In the base joint of a palletizing robot this wheel passes the motor's drive to a sun gear below it and leaves the joint's axis free for a cable tube; 400 are needed a year. Heights count from the gearbox's mounting face: a 20-tooth pinion of module 2.5 and 20° runs 165 mm off the axis from 166 to 192 mm, two bearings of 110 × 140 × 16 mm fill 162 to 194 mm with their inner rings on the tube, and the sun gear offers a 140 mm spigot from 151 to 162 mm. The reduction is 5.6 to 1, the torque 430 N m at 620 rpm in oil, and the housing's ceiling stands at 199 mm.

A 20-tooth pinion and 5.6 to 1 give 112 teeth, and 2.5 x 132 / 2 is the 165 mm asked for. The teeth are 22 mm wide and stay 2 mm inside the pinion's at both ends. The tooth force is 430 / 0.14 = 3.1 kN.

The hub is a ring with 8 mm of steel around the bearings. At the top a lip, bored to 134 mm, rests on the upper bearing's outer ring, so the gear hangs there without touching the inner ring. It ends 2.5 mm under the ceiling.

Below the bearings the same bore runs on for 12 mm and takes the sun's spigot as a press fit. Three 5 mm cross holes take pins as well. Alone they would carry 430 / (3 x 0.07) = 2 kN each, about 104 MPa in shear.

Case-hardening steel gives hard flanks over a tough ring. It is turned, hobbed and hardened, with the hub's lowest 12 mm masked so that they can still be drilled, and then the bearing seat and the tooth flanks are ground. Hardening can pull a ring of 285 mm out of round by a tenth or more, and the mesh has only 0.1 mm of backlash.

The cross holes come last. Made apart, they would not line up for tight pins, so they are drilled and reamed through the hub and the sun's spigot, which is left soft too, once the two are pressed together. A plug in the sun's bore keeps the chips off the bearings.

The model, in build123d:

```python
"""A1 centre gear."""

import math
from collections import namedtuple
from types import SimpleNamespace as Sizes
from build123d import *

CUT = Mode.SUBTRACT
PITCH = {3: 0.5, 4: 0.7, 5: 0.8, 6: 1, 8: 1.25, 10: 1.5, 12: 1.75, 16: 2, 20: 2.5, 24: 3}


def polar(r, angle, about=(0, 0)):
    return (about[0] + r * math.cos(math.radians(angle)), about[1] + r * math.sin(math.radians(angle)))


def oblong(x0, x1, y0, y1, r=0):
    return [(x0, y0, r), (x1, y0, r), (x1, y1, r), (x0, y1, r)]


def up(z, at=(0, 0)):
    """A face at height z that looks along +Z."""
    return Plane((*at, z), (1, 0, 0), (0, 0, 1))


def outline(points, at=Plane.XY):
    """A closed sketch through (x, y) or (x, y, corner radius)."""
    if sum(p[0] * q[1] - p[1] * q[0] for p, q in zip(points, [*points[1:], points[0]])) < 0:
        points = points[::-1]
    spots, corners = [Vector(*p[:2]) for p in points], []
    for k, p in enumerate(spots):
        r = points[k][2] if len(points[k]) > 2 else 0
        a, b = (spots[k - 1] - p).normalized(), (spots[(k + 1) % len(spots)] - p).normalized()
        half = math.radians(a.get_angle(b)) / 2
        leg = r / math.tan(half)
        corners.append((p + a * leg, p + (a + b).normalized() * (r / math.sin(half) - r), p + b * leg) if r else (p,))
    edges = []
    for corner, after in zip(corners, corners[1:] + corners[:1]):
        if len(corner) == 3:
            edges.append(Edge.make_three_point_arc(*corner))
        if (after[0] - corner[-1]).length > 1e-6:
            edges.append(Edge.make_line(corner[-1], after[0]))
    return at * Face(Wire(edges))


def disc(d, at=Plane.XY, spot=(0, 0)):
    return at * Face(Wire.make_circle(d / 2, Plane((*spot, 0))))


def turned(profile, at=Plane.XY, mode=Mode.ADD):
    """Revolves (radius, height) about the normal of at."""
    return revolve(outline(profile, Plane(at.origin, at.x_dir, -at.y_dir)), Axis(at.origin, at.z_dir), mode=mode)


def raised(sketch, at, height, mode=Mode.ADD):
    """Extrudes an outline's points, or a diameter, from the face at."""
    return extrude(outline(sketch, at) if isinstance(sketch, list) else disc(sketch, at), height, dir=at.z_dir, mode=mode)


def gear_outline(module, teeth, at, shift=0, backlash=0.1, phase=0, over=0):
    """Involute teeth of 20 degrees, 2.25 modules deep; a tooth stands at the angle phase."""
    pitch_r, pressure = module * teeth / 2, math.radians(20)
    base_r, tip_r, root_r = pitch_r * math.cos(pressure), pitch_r + module * (1 + shift) + over, pitch_r - module * (1.25 - shift)
    thick = module * (math.pi / 2 + 2 * shift * math.tan(pressure)) - backlash

    def half(r):
        roll = math.acos(min(base_r / r, 1))
        return math.degrees(thick / (2 * pitch_r) + math.tan(pressure) - pressure - math.tan(roll) + roll)

    foot_r = max(base_r, root_r)
    radii, edges = (foot_r, 0.6 * foot_r + 0.4 * tip_r, tip_r), []
    for k in range(teeth):
        a, step = phase + 360 * k / teeth, 360 / teeth
        for way in (-1, 1):
            edges.append(Edge.make_three_point_arc(*(polar(r, a + way * half(r)) for r in radii)))
            if foot_r > root_r:
                edges.append(Edge.make_line(polar(root_r, a + way * half(foot_r)), polar(foot_r, a + way * half(foot_r))))
        edges.append(Edge.make_line(polar(tip_r, a - half(tip_r)), polar(tip_r, a + half(tip_r))))
        edges.append(Edge.make_line(polar(root_r, a + half(foot_r)), polar(root_r, a + step - half(foot_r))))
    return at * Face(Wire(edges))


Holes = namedtuple("Holes", "name face spots d depth kind sink pitch", defaults=("drill", None, None))
CENTRE = [(0, 0)]
LEAD_IN = 0.8


def hole_profile(holes):
    r, depth = holes.d / 2, holes.depth
    if holes.kind == "tap":
        pitch = holes.pitch or PITCH[holes.d]
        core, floor = r - pitch / 2, depth + 2 * pitch
        end = [(r, -depth), (core, -depth), (core, -floor), (0, -floor - 0.6 * core)]
    else:
        end = [(r, -depth), (0, -depth - 0.6 * r * (holes.kind in ("blind", "dowel")))]
    mouth = [(holes.sink[0] / 2, 0), (holes.sink[0] / 2, -holes.sink[1]), (r, -holes.sink[1])] if holes.sink else [(r, 0)]
    return [(0, 0), *mouth, *end]


def cutters(feature):
    if isinstance(feature, Holes):
        tool = turned(hole_profile(feature), mode=Mode.PRIVATE)
        return [feature.face.location * Pos(*spot) * tool for spot in feature.spots]
    r, lead, span = feature.d / 2, feature.lead, feature.span / 2
    if lead:
        return [turned([(0, 0), (r, 0), (r, lead - LEAD_IN), (r + LEAD_IN, lead), (0, lead)], feature.face, Mode.PRIVATE)]
    return [raised(oblong(-r - span, r + span, -r, r, r) if span else feature.d, feature.face, feature.high, Mode.PRIVATE)]


def machine(*features):
    """Cuts seats and patterns of holes into the piece that is being built."""
    add([tool for feature in features for tool in cutters(feature)], mode=CUT)


GEARS = {
    "A1": Sizes(case_r=205, flange_r=243, flange=(47, 75), carrier_r=190, bore_r=58, hub=30, bearing=24, disc=24, length=130,
                pins=60, pin_r=185, pin_d=12, throw=2.2, module=2.5, sun=63, planet=36, shift=0, width=16, crank=(30, 55),
                case_bolts=(20, 225, 16), carrier_bolts=(16, 100, 16), rated=4900),
    "A2": Sizes(case_r=160, flange_r=185, flange=(40, 68), carrier_r=146, bore_r=30, hub=22, bearing=20, disc=22.8, length=112,
                pins=40, pin_r=130, pin_d=12, throw=2.4, module=2, sun=12, planet=60, shift=0.3, width=14, crank=(30, 55),
                case_bolts=(24, 173, 12), carrier_bolts=(24, 135, 12), rated=5400),
    "A3": Sizes(case_r=134, flange_r=160, flange=(36, 60), carrier_r=118, bore_r=21, hub=22, bearing=18, disc=21.5, length=105,
                pins=40, pin_r=110, pin_d=10, throw=2, module=2, sun=11, planet=49, shift=0.4, width=12, crank=(25, 47),
                case_bolts=(16, 147, 12), carrier_bolts=(18, 92, 12), rated=4900),
    "A5": Sizes(case_r=84, flange_r=102, flange=(26, 44), carrier_r=70, bore_r=14, hub=18, bearing=12, disc=12, length=70,
                pins=40, pin_r=67, pin_d=6, throw=1.2, module=1.25, sun=13, planet=41, shift=0.3, width=10, crank=(15, 30),
                case_bolts=(12, 93, 8), carrier_bolts=(9, 41, 10), rated=1225),
    "A6": Sizes(case_r=105, flange_r=123, flange=(22, 38), carrier_r=92, bore_r=33.5, hub=16, bearing=12, disc=13, length=70,
                pins=52, pin_r=90, pin_d=6, throw=1.2, module=1.5, sun=56, planet=28, shift=0, width=10, crank=(15, 30),
                case_bolts=(12, 114, 8), carrier_bolts=(12, 62, 8), rated=980),
}
SPURS = {
    "A1": Sizes(module=2.5, pinion=20, wheel=112, z=(168, 190), tube=(100, 110, 236), shoulder=162, bearing=(110, 140, 16), ring=(107, 118, 1.5),
                seal=(110, 130, 12), o_ring=(111, 3)),
    "A6": Sizes(module=1.5, pinion=32, wheel=102, z=(97, 113), tube=(60, 65, 148), shoulder=99, bearing=(65, 80, 7), ring=(63, 70, 1),
                seal=(65, 80, 8), o_ring=(63, 2.5)),
}


def radial(about, r, angle, z):
    """A face that looks outward from a joint's hub."""
    return Plane((*polar(r, angle, about), z), (0, 0, 1), (*polar(1, angle), 0))


def make_round(profile):
    with BuildPart() as part:
        turned(profile)
    return part.part


CRANK_ANGLES = (90, 210, 330)
BACKLASH = 0.02  # modules, off the teeth of each gear


def hobbed(module, teeth, shift, z0, z1):
    gaps = disc(module * (teeth + 5), up(z0)) - gear_outline(module, teeth, up(z0), shift, BACKLASH * module, over=0.1)
    extrude(gaps, z1 - z0, dir=(0, 0, 1), mode=CUT)


SUN_SPIGOT = 12
SUN_PIN = (5, 12)
HUB_WALL = 8


def bearing_levels(axis):
    """The lower faces of the centre gear's two bearings, and the upper face of the pair."""
    return [SPURS[axis].shoulder + k * SPURS[axis].bearing[2] for k in range(3)]


def sun_pin_holes(axis):
    s = SPURS[axis]
    hub = s.bearing[1] / 2 + HUB_WALL
    return [Holes("cross pin", radial((0, 0), hub, angle, s.shoulder - 7), CENTRE, SUN_PIN[0], hub - GEARS[axis].bore_r, "ream") for angle in CRANK_ANGLES]


def centre_gear_blank(axis):
    s, (low, _, high) = SPURS[axis], bearing_levels(axis)
    wheel, hub, bottom, top = s.module * (s.wheel / 2 + 1), s.bearing[1] / 2 + HUB_WALL, low - SUN_SPIGOT, high + 2.5
    seat, lip = s.bearing[1] / 2 - 0.005, s.bearing[1] / 2 - (s.bearing[1] - s.bearing[0]) / 10  # M6
    return ([(hub, bottom), (hub, s.z[0]), (wheel, s.z[0]), (wheel, s.z[1]), (hub, s.z[1]), (hub, top)],
            [(seat + 0.8, bottom), (seat, bottom + 0.8), (seat, high), (lip, high), (lip, top)])


def make_hollow(profile):
    outside, bore = profile
    return make_round(outside + bore[::-1])


axis = "A1"

s = SPURS[axis]
with BuildPart() as gear:
    add(make_hollow(centre_gear_blank(axis)))
    hobbed(s.module, s.wheel, 0, *s.z)
    machine(*sun_pin_holes(axis))

result = gear.part
```
